- Job: a 6 m overhead track under which a travelling gantry hangs and runs. Two a year.
- Datum: middle of the length, on the underside.
- Below: a size 25 profile rail, 6000 long, M6 holes every 60, on a levelled bed 2 mm thick.
- Inner side: a toothed rack whose back stands 60 from the rail's centreline. Its M6 holes are used every 250, 24 of them, centred at -80, 19 above the underside. Tooth force up to 2.6 kN.
- Same side, 87 up: a light cable trough on nine M5 screws, 620 apart, centred at -450.
- Top: a supply box on four M5, 56 × 260, centred at +2620; an earth screw M5 at +2820.
- Suspension eyes on top every 1450.
- Load: two guide blocks 860 apart, 2.5 kN each, hanging. Sag between eyes under 0.5 mm.
- Dry hall.

The rack's position sets half the width, so I take a 120 × 100 × 4 hollow section in S235, which welds to the eyes. With one block at mid-span the moment is at most 2.5 kN × 1.45 m / 4 = 0.9 kN m, about 17 MPa, and the sag is about 0.3 mm.

The tube is sawn to 6000 and drilled; nothing is milled, since the cast bed makes the rail straight. A 4 mm wall gives an M6 only four threads, too few for a hanging rail or a rack. Those holes are therefore 6.6 mm clearance holes, for screws that reach a tapped strip inside. Every second rail hole is used: 50 at 120. Rail and rack are clamped on as their own drill jigs, so pitch errors over 6 m do not matter.

The trough, box and earth lead are light, and their M5 threads are cut straight into the wall.

CAD program (FreeCAD, mm):

```python
"""Left runway."""

import math
import FreeCAD as App
import Part
from FreeCAD import Vector

UP = Vector(0, 0, 1)
DOWN = Vector(0, 0, -1)
RIGHT = Vector(1, 0, 0)
LEFT = Vector(-1, 0, 0)
SIDES = (-1, 1)
CLEAR = {4: 4.5, 5: 5.5, 6: 6.6, 8: 9, 10: 11, 12: 13.5, 16: 17.5}  # ISO 273 medium


def row(count, pitch, middle=0):
    return [middle + (k - (count - 1) / 2) * pitch for k in range(count)]


def grid(a, b):
    return [(i * a / 2, j * b / 2) for i in SIDES for j in SIDES]


GUIDE_H = 36
BED_T = 2
MODULE = 2.5
RACK_BOLT = 11
TOOTH_PITCH = math.pi * MODULE
BEAM_H = 150
BEAM_R = 8
BEAM_Y = 430
LOWER_Z = 1095  # a height in the whole gantry, like those built on it below; the tube itself is drawn with z = 0 on its underside
LOWER_TOP = LOWER_Z + BEAM_H / 2
TELESCOPE_RAIL_Z = LOWER_TOP + BED_T
UPPER_Z = TELESCOPE_RAIL_Z + GUIDE_H + BED_T + BEAM_H / 2
UPPER_TOP = UPPER_Z + BEAM_H / 2
RUNWAY_Y = 1500
RUNWAY_L = 6000
RUNWAY_W = 120
RUNWAY_H = 100
RUNWAY_WALL, RUNWAY_HOLES = 4, row(50, 120)  # every second hole of the rail
TONGUE_Z = 374
TONGUE_H = 160
GRIND = 0.5  # a face that takes a lift rail or a guide block is ground after welding
BLOCK_PLATE = (90, 120, 15 - GRIND)
BLOCK_PLATE_Z = UPPER_TOP + TONGUE_Z + TONGUE_H
RUNWAY_RAIL_Z = BLOCK_PLATE_Z + BLOCK_PLATE[2] + GUIDE_H
RUNWAY_Z = RUNWAY_RAIL_Z + BED_T
TRAVEL_MOTOR_Y, TRAVEL_PITCH_Z = BEAM_Y, RUNWAY_Z + 8
TRAVEL_RACK_TEETH, TRAVEL_RACK_HOLES = (774, 642), (row(24, 250), row(20, 250))  # every second hole
TRAVEL_RACK_YS = [TRAVEL_MOTOR_Y + (teeth / 2 - 261) * TOOTH_PITCH for teeth in TRAVEL_RACK_TEETH]
TRAY_BOLT_Z = 45
RUN_TRAY_Y = 1050
RUN_TRAY_Z = RUNWAY_Z + 42
RUN_TRAY_HOLES = row(9, 620)
SUPPLY_Y = 4120
SUPPLY_BOLTS = grid(56, 260)
EARTH_BOLT = (0, 200)


def drill(shape, points, out, diameter, depth):
    """Holes into the face that looks toward out. A hole of a thread's size is tapped."""
    return shape.cut([Part.makeCylinder(diameter / 2, depth, Vector(*p), -out) for p in points])


def level(points, z, x=0, y=0):
    return [(x + u, y + v, z) for u, v in points]


def rounded_bar(middle, width, height, radius, length):
    """Bar along y with its four long edges rounded."""
    bar = Part.makeBox(width, length, height, middle - Vector(width / 2, length / 2, height / 2))
    return bar.makeFillet(radius, [e for e in bar.Edges if e.BoundBox.YLength > length / 2])


def box_tube(middle, width, height, wall, radius, length):
    """EN 10219 hollow section along y, centred on middle."""
    outside = rounded_bar(middle, width, height, radius, length)
    inside = rounded_bar(middle, width - 2 * wall, height - 2 * wall, radius - wall, length)
    return outside.cut(inside)


left = True

beam = box_tube(Vector(0, 0, RUNWAY_H / 2), RUNWAY_W, RUNWAY_H, RUNWAY_WALL, BEAM_R, RUNWAY_L)
beam = drill(beam, [(0, y, 0) for y in RUNWAY_HOLES], DOWN, CLEAR[6], RUNWAY_WALL)
inward = RIGHT if left else LEFT  # a rack is set to its pinion before it is drilled through
beam = drill(beam, [(inward.x * RUNWAY_W / 2, TRAVEL_RACK_YS[not left] - RUNWAY_Y + y, TRAVEL_PITCH_Z + RACK_BOLT - RUNWAY_Z) for y in TRAVEL_RACK_HOLES[not left]], inward, CLEAR[6], RUNWAY_WALL)
if left:
    beam = drill(beam, [(RUNWAY_W / 2, RUN_TRAY_Y - RUNWAY_Y + y, RUN_TRAY_Z + TRAY_BOLT_Z - RUNWAY_Z) for y in RUN_TRAY_HOLES], RIGHT, 5, RUNWAY_WALL)
    beam = drill(beam, level(SUPPLY_BOLTS + [EARTH_BOLT], RUNWAY_H, y=SUPPLY_Y - RUNWAY_Y), UP, 5, RUNWAY_WALL)

result = beam
Part.show(result)
```
